Fishing line, sometimes braid only 0.35 mm thick, runs over this roller at up to 10 m/s and presses on it with up to about 115 N. It turns between two frame cheeks 10 mm apart, each with a 16 mm bore into which the roller's edges may reach. Fixed faces close those bores 11.4 mm apart. A bought bronze bush, 7.02 mm outside and 10 mm long, is to be pressed in on the same axis; all running plays together let the roller shift 0.045 mm off centre. Line must centre itself and never slip down beside the roller. Salt water and grit are normal. Yearly need: 600.

Thin braid sets the fit. At 15.75 mm across, the roller leaves 0.125 mm to the 16 mm bore, and 0.17 mm when it sits fully off centre. That is half the braid's thickness. At 11 mm wide, its rims sit 0.5 mm inside each cheek, with 0.4 mm of end play in all.

Between 0.8 mm rims lies a vee with flanks at about 31 degrees to the axis, which brings the line to the middle. Its bottom is rounded to 2.5 mm, so the line is not pinched. The root is 11 mm across and leaves 2 mm of metal around the 7 mm reamed bore that grips the bush.

It is turned from 316 stainless for the salt and polished so as not to fray line. A titanium nitride coat gives the soft steel a hard running surface.

The part in FreeCAD (millimetres):

```python
"""Large roller."""

from math import atan, cos, sin
import FreeCAD as App
import Part
from FreeCAD import Vector

LARGE_BORE = 16
ROLLER_W = 11
RIM_W = 0.8
RIM_PLAY = 0.25  # with all plays taken up, the gap at the rim is half as wide as 50 lb braid
GROOVE_R = 2.5
LARGE_ROOT_D = 11
SLEEVE_D = 7


def roller_outline(bore, root_d):
    """From face to face: two rims, and between them a vee with a round bottom."""
    rim, flank = (bore - RIM_PLAY) / 2, ROLLER_W / 2 - RIM_W
    slope = 0
    for _ in range(20):  # the flanks touch the bottom's arc
        slope = atan((rim - root_d / 2 + GROOVE_R * (1 / cos(slope) - 1)) / flank)
    dx = GROOVE_R * sin(slope)
    y = root_d / 2 + GROOVE_R * (1 - cos(slope))
    points = [
        Vector(0, SLEEVE_D / 2, 0),
        Vector(0, rim, 0),
        Vector(RIM_W, rim, 0),
        Vector(ROLLER_W / 2 - dx, y, 0),
        Vector(ROLLER_W / 2 + dx, y, 0),
        Vector(ROLLER_W - RIM_W, rim, 0),
        Vector(ROLLER_W, rim, 0),
        Vector(ROLLER_W, SLEEVE_D / 2, 0),
    ]
    edges = [Part.LineSegment(a, b).toShape() for a, b in zip(points, points[1:] + points[:1])]
    edges[3] = Part.Arc(points[3], Vector(ROLLER_W / 2, root_d / 2, 0), points[4]).toShape()
    return Part.Face(Part.Wire(edges))


bore = LARGE_BORE
root_d = LARGE_ROOT_D

wheel = roller_outline(bore, root_d).revolve(Vector(0, 0, 0), Vector(1, 0, 0), 360)

result = wheel
Part.show(result)
```
